The drive of a sliding track hangs in a welded bracket: a top plate, a floor that carries the gearbox, and one side plate along the track. The missing wall stands across the track at the front.

Datum: the corner where the side plate's inner face meets the underside of the top plate.

- Top plate to floor: 120 mm. The top plate ends 260 mm from the datum.
- The tips of a toothed rack run past 270 mm from the datum. The bracket is shifted up to 4 mm towards them when the gears are set.
- The pinion pushes the floor away from the rack with 5.4 kN.
- The pinion's axis is 222 mm from the datum and 155 mm behind the front edge of floor and side plate (the top plate reaches 60 mm further forward), and its teeth lie 31 to 79 mm down. Fitters want to see it.
- Twelve a year.

The push from the gears runs across the track, in the plane of this wall, so a flat plate takes it as shear. I use 20 mm S355, 260 × 120 mm, which fills the space between top plate and floor and can be welded along three edges.

It ends level with the top plate, 10 mm short of the rack's tips. After the 4 mm of adjustment, 6 mm remain.

Four 46 mm holes in two staggered rows let a fitter shine a lamp in and see the pinion. The rows are 37 and 74 mm down, and the two holes nearest the rack face the teeth. They cost little strength: a cut between the rows, which touches all four holes, still leaves 151 × 20 mm, and 5.4 kN puts under 2 MPa on it. The thickness serves stiffness and the welds.

The plate is laser-cut with its holes, tumbled, welded in and painted.

The part in CadQuery (millimetres):

```python
"""Drive bracket front.

X runs forward along the track, Y towards the rack, Z up. The datum corner lies at Y = 150, Z = 10, and the plate's front face at X = -2940.
"""

import cadquery as cq

PLATE = 20
BEAM_LOW = 40
GEARBOX_TOP = -130
MOUNT_TOP = GEARBOX_TOP + PLATE
BRACKET_X = (-3330, -2940)
BRACKET_Y = (130, 410)
BRACKET_HOLE = 46
BRACKET_FRONT_HOLES = [(200, -27), (255, -64), (310, -27), (364, -64)]
DRIVE_SEAT = 10
BRACKET_TOP = BEAM_LOW - DRIVE_SEAT

plate = (
    cq.Workplane("YZ", origin=(BRACKET_X[1] - PLATE, 0, 0))
    .moveTo(BRACKET_Y[0] + PLATE, MOUNT_TOP)
    .rect(BRACKET_Y[1] - BRACKET_Y[0] - PLATE, BRACKET_TOP - PLATE - MOUNT_TOP, centered=False)
    .pushPoints(BRACKET_FRONT_HOLES)
    .circle(BRACKET_HOLE / 2)
    .extrude(PLATE)
)

result = plate
```
